- Central wall of a twin gearbox, between two mirrored gear trains; 1,000 a year.
- Datum: the centre plane, and the output axis, with distances measured back from it.
- Output bearings, one a side: 4.6 mm outside, 3.2 mm deep, flange seated 5 mm from the plane. Load: 20 N.
- Fixed 3 mm gear shafts at 13.5 and 27 mm back; their ends lie 0.9 mm from the plane. The gears on them begin 7.3 and 4 mm from the plane.
- Two motors: axes 8.25 mm from the plane, front faces 44.5 mm back, 6 mm nose, cans 15 mm wide.
- Two side covers, clamped by four 2.9 mm screws at 0.8 and 39.7 mm back, 8.1 mm above and below the axis. The covers must line up with this wall.
- Chassis floor 12 mm below the axis; greased gears, dry rooms.

The motor cans leave 2 × (8.25 − 7.5) = 1.5 mm between them, and that sets the wall. Both sides are mirror images, so one ABS moulding, parted through the middle of the wall, serves both gear trains.

Each shaft gets a boss. On the gear shafts the bosses rise to within 0.1 and 0.05 mm of the first gears, so they hold the shafts and also serve as thrust faces. The seats are 3.05 mm at the bottom, with draft. The output bearings press into 4.56 mm seats in 7.2 mm bosses.

Round each screw stands a 5 mm spigot that fits into the side cover. The spigots line up the two halves of every shaft seat, and the screws only clamp.

At the back, a 1.8 mm cross wall holds the inner half of each motor's nose. Strips along top and bottom reach 3.3 mm out from the centre plane. The piece is 24 mm high and stands on the chassis floor.

CAD program (CadQuery, mm):

```python
"""Middle housing. X runs back from the output axis, Y up, Z out from the centre plane."""

import math
import cadquery as cq

SIDES = (1, -1)  # above the axis first
DRAFT, BOSS_DRAFT = 0.6, 1
AXIS_Z = 31  # height of all gearbox shafts above the ground; FLOOR_Z is that of the chassis floor
LEAD_IN = 0.3
FLOOR_Z = 19
MODULE = 0.5
PINION_TEETH = 12
WHEEL_TEETH = 42
MID = MODULE * (PINION_TEETH + WHEEL_TEETH) / 2
CROWN = 2 * MID
SHAFT_SEAT = 3.05
CLIP_AT = 5.7
END_PLAY = 0.1
CROWN_AT = 4
FIRST_AT = 7.3
EYELET_D = 4.6
EYELET_L = 3.2
FLANGE_T = 0.4
SEAT_GRIP = 0.04
BOX_H = 2 * (AXIS_Z - FLOOR_Z)
BOX_W = 21
MIDDLE_T = 1.5
ROOF_END = 55
WINDOW_END = 33.5
STRIP_W = 3.3
COLUMN_D, COLUMN_XS, COLUMN_Y = 7.4, (0.8, 39.7), 8.1
SPIGOT_D = 5
SPIGOT_L = 1.6
SCREW_BORE = 3.1
BOSS_D = 5.4
BEARING_BOSS_D = 7.2
MOTOR_OUT, MOTOR_X, SEAT_T, SEAT_H, SEAT_HOLE = 8.25, 44.5, 1.8, 8, 6.05

COLUMNS = [(x, s * COLUMN_Y) for x in COLUMN_XS for s in SIDES]
GEAR_SHAFTS = [(MID, 0), (CROWN, 0)]
INNER_EYELET = CLIP_AT - FLANGE_T - 0.3
EYELET_SEAT = EYELET_D - SEAT_GRIP
INNER_THRUSTS = [FIRST_AT - END_PLAY, CROWN_AT - END_PLAY / 2]  # the face that the first gear on each shaft runs against


def turned(*points):
    """A round piece about Z from its half section (radius, height)."""
    return cq.Workplane("XZ").polyline(points).close().revolve(360, (0, 0), (0, 1))


def make_shaft_seat(floor, mouth):
    """The hole for one end of a gear shaft, with draft and a lead-in."""
    r = SHAFT_SEAT / 2 + (mouth - floor) * math.tan(math.radians(DRAFT))
    return turned((0, floor), (SHAFT_SEAT / 2, floor), (r, mouth - LEAD_IN), (r + LEAD_IN, mouth), (0, mouth))


face = MIDDLE_T / 2
front = COLUMN_XS[0] - COLUMN_D / 2 - 0.2
housing = (
    cq.Workplane("XY", origin=(front, 0, 0))
    .box(ROOF_END - front, BOX_H, face, centered=(False, True, False))
    .edges("|Z and <X")
    .fillet(BOX_H / 2 - COLUMN_Y)
    .union(cq.Workplane("XY").circle(BEARING_BOSS_D / 2 + 0.6).extrude(face))
)

strip_start, strip_end = COLUMN_XS[0] + COLUMN_D / 2 + 0.2, WINDOW_END - 0.2
housing = housing.union(
    cq.Workplane("XY", origin=(0, 0, face))
    .pushPoints([((strip_start + strip_end) / 2, s * (BOX_H / 2 - 0.9)) for s in SIDES])
    .rect(strip_end - strip_start, 1.4)
    .extrude(STRIP_W - face, taper=BOSS_DRAFT)
)

# bearing bosses, spigots for the sides, and the inner half of the motor's seat
housing = housing.union(
    cq.Workplane("XY", origin=(0, 0, face))
    .circle(BEARING_BOSS_D / 2)
    .extrude(INNER_EYELET - face, taper=BOSS_DRAFT)
)
for (x, y), thrust in zip(GEAR_SHAFTS, INNER_THRUSTS):
    boss = cq.Workplane("XY", origin=(x, y, face)).circle(BOSS_D / 2).extrude(thrust - face, taper=DRAFT)
    housing = housing.union(boss).cut(make_shaft_seat(face, thrust).translate((x, y, 0)))
housing = housing.union(
    cq.Workplane("XY", origin=(0, 0, face)).pushPoints(COLUMNS).circle(SPIGOT_D / 2).extrude(SPIGOT_L)
)
housing = housing.union(
    cq.Workplane("XY", origin=(MOTOR_X - SEAT_T / 2, 0, face))
    .rect(SEAT_T, SEAT_H)
    .extrude(MOTOR_OUT - 0.1 - face, taper=DRAFT)
)
housing = housing.cut(
    cq.Workplane("YZ", origin=(MOTOR_X - 3, 0, MOTOR_OUT)).circle(SEAT_HOLE / 2).extrude(4)
)

eyelet_seat = turned(
    (0, face),
    (EYELET_SEAT / 2 - 0.3, face),
    (EYELET_SEAT / 2, INNER_EYELET - EYELET_L + LEAD_IN),
    (EYELET_SEAT / 2, INNER_EYELET - LEAD_IN),
    (EYELET_SEAT / 2 + LEAD_IN, INNER_EYELET),
    (0, INNER_EYELET),
)
screw_bores = cq.Workplane("XY").pushPoints(COLUMNS).circle(SCREW_BORE / 2).extrude(BOX_W)
housing = housing.cut(eyelet_seat).cut(screw_bores)

result = housing.mirror("XY", union=True)
```
